- Housing for one air channel of a dispensing robot. One hangs on the right column, one stands on the bench; 600 a year.
- Datum: x outward from the mounting plane, y from the rear face, z from the underside.
- Back plate: 8 thick, y = 2.1 to 116.5, z = 1.5 to 195.9. M3 threads in its edges at x = 4: front at z = 30, 168; below at y = 20.
- Regulator inside the front at x = 38: M20 neck at z = 90, 11 mm inlet at z = 45, 12 mm gauge stem at z = 150.
- Valve on posts inside the rear: M4 at x = 38, z = 8, 83.
- Rear leads at x = 38, in 16 mm bushes: on the column at z = 149, on the bench at z = 101. The bench box also has a 16 mm socket at z = 149.
- Contents: about 0.4 kg; they reach x = 53, and leads pass beside them. Room: 90 x 130 x 220.
- Hoses are pushed in by hand.

Regulator and valve must be fitted and piped before the box closes, so I make a pan that is open toward the back plate. Everything mounts in the pan, which then goes over the plate and takes three M3 screws.

It is 1.5 mm 5052-H32 sheet, laser-cut with all its holes and folded on four sides. No drawing tool is needed, and the corners aren't welded. Front and rear walls run the full 198 mm height. Top and bottom walls fit between them with 0.2 mm of gap at each side, so from front or rear no cut edge shows but the ends of their bends, in a 3 mm notch at each outer corner. The outside is 78 x 118 x 198 mm, and powder coat covers it.

Front holes of 13, 20.2 and 13 mm pass inlet, regulator neck and gauge stem. The rear wall has two holes for the valve's posts, and holes of 16 mm at z = 101 and 16.4 mm at z = 149 for leads and socket, with a third, of 16 mm, at z = 51. Having both lead heights in every pan lets one shape serve column and bench. The hole at z = 149 is the larger for the bench socket's sake: powder coat narrows a hole by about 0.15 mm, so one of 16 mm would end at 15.85 mm, and the socket's thread measures up to 15.97 mm. Cut at 16.4 mm, it ends at 16.25 mm and takes the socket; the column's bush still holds in it.

CAD program (build123d, mm):

```python
"""Right box shell."""

from functools import cache
from build123d import *

PX = (1, 0, 0)
PY = (0, 1, 0)
NY = (0, -1, 0)
PZ = (0, 0, 1)
NZ = (0, 0, -1)
CUT = Mode.SUBTRACT
LOW = (Align.CENTER, Align.CENTER, Align.MIN)
CLEAR = {3: 3.4, 4: 4.5, 5: 5.5, 6: 6.6, 8: 9}
BOX_SIZE = (78, 118, 198)
BOX_T = 1.5
BOX_MID = 38
BOX_LEAD_Z, BOX_HOLE_Z, BOX_HOLE_D, BOX_SCREW_Z = 149, (51, 101), 16, (8, 83)
BOX_LEAD_D = 16.4  # the bench socket's M16 thread passes it with powder coat on
BOX_BACK_T = 8
BOX_FRONT_SCREW_Z = (30, 168)
BOX_LOW_SCREW = 20
BOX_INLET_Z = 45
BOX_KNOB_Z = 90
BOX_GAUGE_Z = 150
ELBOW_AT = (98, 125)
ELBOW_THREAD = 25


def facing(point, way):
    """A place at point whose z points along way, and whose y points up where it can."""
    across = Vector(PZ).cross(Vector(way))
    return Plane(tuple(point), x_dir=across if across.length > 0.1 else PX, z_dir=tuple(way)).location


def block(x, y, z, mode=Mode.ADD):
    """A box between two values on each axis."""
    with Locations((sum(x) / 2, sum(y) / 2, sum(z) / 2)):
        Box(abs(x[1] - x[0]), abs(y[1] - y[0]), abs(z[1] - z[0]), mode=mode)


def boss(points, way, d, length, mode=Mode.ADD):
    with Locations(*[facing(p, way) for p in points]):
        Cylinder(d / 2, length, align=LOW, mode=mode)


def drill(points, way, d, depth):
    boss(points, way, d, depth, CUT)


def bend(corner, u, v, along, t, r):
    """A right-angled bend of sheet t thick and r inside. corner: where the outer faces would meet; u, v: the ways of its two legs."""
    centre = Vector(corner) + (Vector(u) + Vector(v)) * (r + t)
    section = Plane(centre, x_dir=-Vector(u), z_dir=Vector(u).cross(Vector(v)))
    with BuildSketch(section) as arc:
        Circle(r + t)
        Circle(r, mode=CUT)
        Rectangle(r + t, r + t, align=Align.MIN, mode=Mode.INTERSECT)
    extrude(arc.sketch, amount=Vector(along).length, dir=Vector(along).normalized())


def box_shell(side):
    """A pan, open toward the column; its rear and front walls close over the other two."""
    wide, deep, high = BOX_SIZE
    t, edge, gap = BOX_T, 2 * BOX_T, BOX_T + 0.2
    out, wall, inward, mid = side * wide, (0, side * (wide - edge)), (-side, 0, 0), side * BOX_MID
    with BuildPart() as shell:
        block((out, side * (wide - t)), (edge, deep - edge), (edge, high - edge))
        for y, way in ((0, PY), (deep, NY)):
            bend((out, y, edge), inward, way, (0, 0, high - 2 * edge), t, t)
            block(wall, (y, y + way[1] * t), (0, high))
        for z, way in ((0, PZ), (high, NZ)):
            bend((out, edge, z), inward, way, (0, deep - 2 * edge, 0), t, t)
            block(wall, (gap, deep - gap), (z, z + way[2] * t))
        drill([(mid, 0, z) for z in BOX_HOLE_Z], PY, BOX_HOLE_D, t)
        drill([(mid, 0, BOX_LEAD_Z)], PY, BOX_LEAD_D, t)
        drill([(mid, 0, z) for z in BOX_SCREW_Z], PY, CLEAR[4], t)
        for z, d in ((BOX_INLET_Z, 13), (BOX_KNOB_Z, 20.2), (BOX_GAUGE_Z, 13)):
            drill([(mid, deep, z)], NY, d, t)
        drill([(side * BOX_BACK_T / 2, deep, z) for z in BOX_FRONT_SCREW_Z], NY, CLEAR[3], t)
        drill([(side * BOX_BACK_T / 2, BOX_LOW_SCREW, 0)], PZ, CLEAR[3], t)
        if side < 0:
            drill([(out, *ELBOW_AT)], PX, ELBOW_THREAD + 0.2, t)
    return shell.part


@cache
def make_right_box_shell():
    return box_shell(1)


result = make_right_box_shell()
```
